Design the shaft that joins a mower's blade motor to its cutter, running upright at 2500 rpm. Heights are from its lower end. The cutter's hub has a 16 mm keyed bore, fills the first 18 mm, and is held by a screw from below. A 20 mm lip seal runs at 20 to 27 mm. Two 6204 bearings (bore 20, width 14) sit at 34 to 48 and from 86 mm up. Between them the motor's rotor, a magnet ring of 51 mm bore, 61.8 mm outside and 17 mm long, is bonded on at 56 to 73 mm. Peak torque is 3.9 N m, and a lost blade adds about 40 N of unbalance. The gap between rotor and stator is small, so both bearings must run true with the rotor. 40 a year.

Stress is no issue: 3.9 N m in a 16 mm nose is about 5 MPa. Running true decides the design, so rotor seat, bearing seats and cutter nose are all one piece of C45, turned from bar. Both bearing seats are then ground in line.

From below, the steps are:
- a 16 mm nose, 18 mm long, with a 5 mm keyseat and an M6 thread 16 mm deep for the cutter's screw;
- a 20 mm seat up to 48 mm, which serves both the seal and the lower bearing;
- a 26 mm body, whose ends are the bearings' shoulders;
- a 56 mm collar, 3 mm thick, that sets the rotor's height while the adhesive cures, and the 51 mm rotor seat above it;
- a 20 mm upper seat, which ends 0.5 mm below the bearing's top face.

The collar stays smaller than the rotor, so it can't touch the stator.

CAD program (CadQuery, mm):

```python
"""Spindle."""

import cadquery as cq

B6204 = (20, 47, 14)
PRESS = 0.01
RING_T = 4
RING_Z = 58
HEAD_PLATE_T = 6
POT_Z = RING_Z + RING_T + HEAD_PLATE_T
POT_H = 56
STATOR_L = 13
STATOR_Z = 24
ROTOR_BORE = 51
LID_Z = POT_Z + POT_H
SPINDLE_Z = 34
SPINDLE_NOSE = 16
PITCH = {3: 0.5, 4: 0.7, 5: 0.8, 6: 1, 8: 1.25, 10: 1.5, 12: 1.75, 16: 2}
UP = (0, 0, 1)
EAST = (1, 0, 0)


def turned(d, bottom, top):
    """A round length of the shaft between two heights."""
    return cq.Workplane("XY", origin=(0, 0, bottom)).circle(d / 2).extrude(top - bottom)


def tapped_hole(d, depth):
    """A blind thread up from the origin, with some pilot hole above it."""
    pilot = turned(d - PITCH[d], 0, depth + 3 * PITCH[d])
    return turned(d, 0, depth).union(pilot)


def keyseat(d, z, length, width, depth):
    """A keyseat on the +x side of a shaft along z."""
    plane = cq.Plane(origin=(d / 2 - depth, 0, z), xDir=UP, normal=EAST)
    return cq.Workplane(plane).slot2D(length, width).extrude(d)


LID_BEARING_Z = -4
SPINDLE_KEY = (SPINDLE_NOSE, 9, 14, 5, 3)
SPINDLE_TAP = (6, 16)
SPINDLE_NOSE_L = 18

seat, nose = B6204[0] + PRESS, SPINDLE_NOSE - 0.02
low, rotor, high = POT_Z + B6204[2] - SPINDLE_Z, POT_Z + STATOR_Z - 2 - SPINDLE_Z, LID_Z + LID_BEARING_Z - SPINDLE_Z

result = (
    turned(26, low, high)
    .union(turned(nose, 0, SPINDLE_NOSE_L).faces("<Z").edges().chamfer(0.5))
    .union(turned(seat, SPINDLE_NOSE_L, low).faces("<Z").edges().chamfer(0.4))
    .union(turned(56, rotor - 3, rotor).edges("%CIRCLE").chamfer(0.5))
    .union(turned(ROTOR_BORE - 0.03, rotor, rotor + STATOR_L + 4).faces(">Z").edges().chamfer(0.8))
    .union(turned(seat, high, high + 13.5).faces(">Z").edges().chamfer(0.8))
    .cut(tapped_hole(*SPINDLE_TAP))
    .cut(keyseat(*SPINDLE_KEY))
)
```
